- Tube that plugs a detachable fin into a drone's tail. Each fin has two, 38 mm apart; 240 a year.
- Datum: distance along the fin from the aircraft's centreline.
- Socket: aluminium, reamed to 13.7 H7 and hard anodised, open as far as 109.9 mm. The opposite fin's spigot enters the same socket from the other side.
- The fin begins at 110 mm and ends at 552. It holds the spigot in two ribs, at 110 to 114 mm and 313.5 to 316.5 mm, whose holes can suit the tube.
- Side load: 30 N at the fin's mid-length. A tilted landing also strikes the fin's tip; that force is still to be measured in drop tests.
- Fitted and pulled by hand every flying day, outdoors, without rattle. A draw latch on one face of the fin pulls it against its root on the tail and holds it there.

The fit matters more than the strength. The spigot is a sawn length of 7075 tube, 14 mm outside with a 2 mm wall, with only its plug end turned, to 13.6 mm. That is 0.1 mm under the socket. Hard anodising on both parts takes half of it, so about 0.05 mm of play is left, which the latch's pull takes up, and the hard faces stand daily use.

It is 320 mm long. It starts 10 mm from the centreline, which keeps it 20 mm from the opposite spigot, and engages by 100 mm. The rest passes both of the fin's ribs.

The turned length runs 1 mm past the joint and then tapers up to 14 mm over 5 mm, so no sharp step sits where the bending is greatest. The side load gives 30 N x 221 mm over two spigots: 3.3 N m each, or 19 MPa. That leaves a wide reserve for the landing case. A 0.5 mm chamfer leads the end in.

CAD program (OpenSCAD, mm):

```openscad
// Fin spigot, along z about its middle, which lies 170 mm from the aircraft's centreline; the plug end is at -z.

$fn = 96;

FIN_Z = 110;
SOCKET_SEAT = 13.7;
SEAT_PLAY = 0.1;
SEAT_RUN_OUT = 5;
SPIGOT_D = 14;
SPIGOT_WALL = 2;
SPIGOT_FROM = 10;
SPIGOT_TO = 330;
LEAD_IN = 0.5;

d = SPIGOT_D;
wall = SPIGOT_WALL;
length = SPIGOT_TO - SPIGOT_FROM;
seat = SOCKET_SEAT;
engaged = FIN_Z - SPIGOT_FROM;

bore = d / 2 - wall;
fit = (seat - SEAT_PLAY) / 2;
end = -length / 2;
shoulder = engaged + 1 - length / 2;

// A half section, as radius against z, turned about z.
module turned(profile) {
    rotate_extrude()
        polygon(profile);
}

turned([
    [bore, end],
    [fit - LEAD_IN, end],
    [fit, end + LEAD_IN],
    [fit, shoulder],
    [d / 2, shoulder + SEAT_RUN_OUT],
    [d / 2, -end],
    [bore, -end]
]);
```
